We need the shaft on which the tow bridle of an underwater survey vehicle swings through 100°, slowly and wetted by sea water.

Measure from the vehicle's centreline. The shaft runs in two plastic bushes, each 12 mm long, between 113 and 125 mm out on either side. They are bored 16 mm and close by about 0.1 mm when pressed in.

A bridle arm, 5 mm thick with a reamed 10 mm hole, sits on each end of the shaft and turns with it. The arms must run about 0.5 mm clear of the bushes. Each is held by a shoulder screw: 10 mm shoulder, 12 mm long, then 13 mm of M8 thread, over a 2 mm washer pair. The shoulder must locate the arm on the shaft.

Each arm pulls with up to 600 N. Quantity is five a year.

The arms set the length. With the bushes ending 125 mm out and 0.5 mm of play a side, the shaft is 251 mm long.

I start from 16 mm bright bar in 316, tap both ends and grind it to 15.8 mm. In a bush closed to about 15.9 mm that leaves 0.1 mm to run in, with water as the lubricant.

Each end has a 10 mm counterbore, 7 mm deep. Washers and arm use 7 of the shoulder's 12 mm, so 5 mm enters the shaft and carries the arm's pull, and the thread only clamps. The M8 thread reaches 21 mm deep, past the screw's end at 18.

The arm pulls about 9 mm outside the middle of the bush. On the counterbored section that is 600 × 9 / 325 mm³ = 17 MPa. The bush sees 600 / (16 × 12) = 3 MPa. The ends are chamfered 0.5 mm.

CAD program (build123d, mm):

```python
"""Hinge shaft."""

from build123d import *

X = Vector(1, 0, 0)
SIDES = (-1, 1)
UP = (Align.CENTER, Align.CENTER, Align.MIN)
PITCH = {3: 0.5, 4: 0.7, 5: 0.8, 6: 1, 8: 1.25, 11.11: 1.27}
STRUT_T = 10
STRUT_Y = 111
BRACKET_Y = STRUT_Y + STRUT_T
SHAFT_D = 16
SHAFT_PLAY = 0.2
BUSH_FLANGE_T = 4
END_PLAY = 0.5
SHOULDER_D = 10
PILOT_DEPTH = 7
ARM_Y = BRACKET_Y + BUSH_FLANGE_T + END_PLAY


def bore(at, along, d, depth):
    with Locations(Plane(at, z_dir=along)):
        Cylinder(d / 2, depth, align=UP, mode=Mode.SUBTRACT)


def tap(holes):
    """Tapped holes (at, along, thread, depth), drilled three pitches deeper."""
    for at, along, d, depth in holes:
        bore(at, along, d, depth)
        bore(at, along, d - PITCH[d], depth + 3 * PITCH[d])


def spindle(d, half, thread, depth, pilot=0):
    """A rod along X with chamfered ends, tapped in both; pilot: the depth of a counterbore for a screw's shoulder."""
    with BuildPart() as rod:
        Cylinder(d / 2, 2 * half, rotation=(0, 90, 0))
        chamfer(rod.edges().filter_by(GeomType.CIRCLE), 0.5)
        tap([((s * half, 0, 0), -s * X, thread, depth) for s in SIDES])
        if pilot:
            for s in SIDES:
                bore((s * half, 0, 0), -s * X, SHOULDER_D, pilot)
    return rod.part


HINGE_SHAFT = SHAFT_D - SHAFT_PLAY, ARM_Y, 8, 21, PILOT_DEPTH

result = spindle(*HINGE_SHAFT)
```
